Five insulated power devices, 24 W together, need cooling by about 3 l/s of air at 50 °C that flows lengthwise over the board of a server supply. Their backs lie on one upright plane, with M3 screws 15.6 mm above the board at 10, 26.9, 37.7, 48.5 and 59.3 mm from the sink's front end; the devices reach 19.1 mm up, and their solder pads lie 2.5 mm in front of the plane. Behind it lies a capacitor, 25 mm in diameter, its axis 27.3 mm from the plane and 12.5 above the board. An insulating film hangs 29 mm above the board, chokes stand 8.5 mm in front of the plane, or 11.5 from 17 mm up, and the sink, which may be live, is soldered to the board by two 1.5 mm pins, 25.5 and 53.5 mm from its front end and 3 mm behind the plane.

A long body of one section suits an extrusion: aluminium 6063-T6, sawn to 65 mm, then drilled and tapped.

A 4.5 mm spine carries the devices and gives the M3 threads their length. Nine fins, 1 mm thick, reach back toward the capacitor. Their lengths, 7.5 to 15.5 mm, follow its curve and keep at least 2.8 mm off it. Three more reach 9.5 mm forward above the devices, where the air is otherwise unused. That makes about 190 cm². I estimate a rise of 39 K at 3 l/s, to be tested.

The screws come through the spine in a 3.2 mm gap between two fins, so no fin has to be cut.

At the board the spine is cut back by 1.5 mm over a height of 3, which leaves a foot 3 mm thick and 4 mm from the centres of the nearest leads. The two pins press into 1.4 mm holes in that foot.

The model, in CadQuery:

```python
"""Heat sink. Extruded along y; x = 0 is the face that carries the devices."""

import cadquery as cq

SINK_Y, SINK_L, SPINE = 64.5, 65, 4.5
FOOT = (1.5, 3)  # the foot is set back from the devices' pads: how far, how high
FIN_T, LEFT_FIN_L = 1, 9.5
FINS = {1: 9.5, 4: 9, 7: 8, 10: 7.5, 13: 7.5, 17.2: 8, 20.2: 9, 23.2: 11.5, 26.2: 15.5}  # height: length; the tips keep at least 2.8 from the bulk capacitor
SINK_PIN_X = 3
SINK_PINS = (90, 118)
SINK_PIN_HOLE = 1.4
DEVICE_Z = 15.6  # the devices' screws lie between two fins
DEVICES = {"D1": 74.5, "Q1": 91.4, "D2": 102.2, "Q2": 113, "Q3": 123.8}

sink = cq.Workplane("XY").box(SPINE, SINK_L, max(FINS) + FIN_T, centered=False)
sink = sink.cut(cq.Workplane("XY").box(FOOT[0], SINK_L, FOOT[1], centered=False))
for z, length in FINS.items():
    sink = sink.union(
        cq.Workplane("XY", origin=(SPINE, 0, z)).box(length, SINK_L, FIN_T, centered=False)
    )
for z in sorted(FINS)[-3:]:
    sink = sink.union(
        cq.Workplane("XY", origin=(-LEFT_FIN_L, 0, z)).box(LEFT_FIN_L, SINK_L, FIN_T, centered=False)
    )
sink = sink.edges("|Y").fillet(0.4)

screw_holes = (
    cq.Workplane("YZ", origin=(-0.5, 0, 0))
    .pushPoints([(y - SINK_Y, DEVICE_Z) for y in DEVICES.values()])
    .circle(1.5)
    .extrude(SPINE + 1)
)
pin_holes = (
    cq.Workplane("XY")
    .pushPoints([(SINK_PIN_X, y - SINK_Y) for y in SINK_PINS])
    .circle(SINK_PIN_HOLE / 2)
    .extrude(6)
)

result = sink.cut(screw_holes).cut(pin_holes)
```
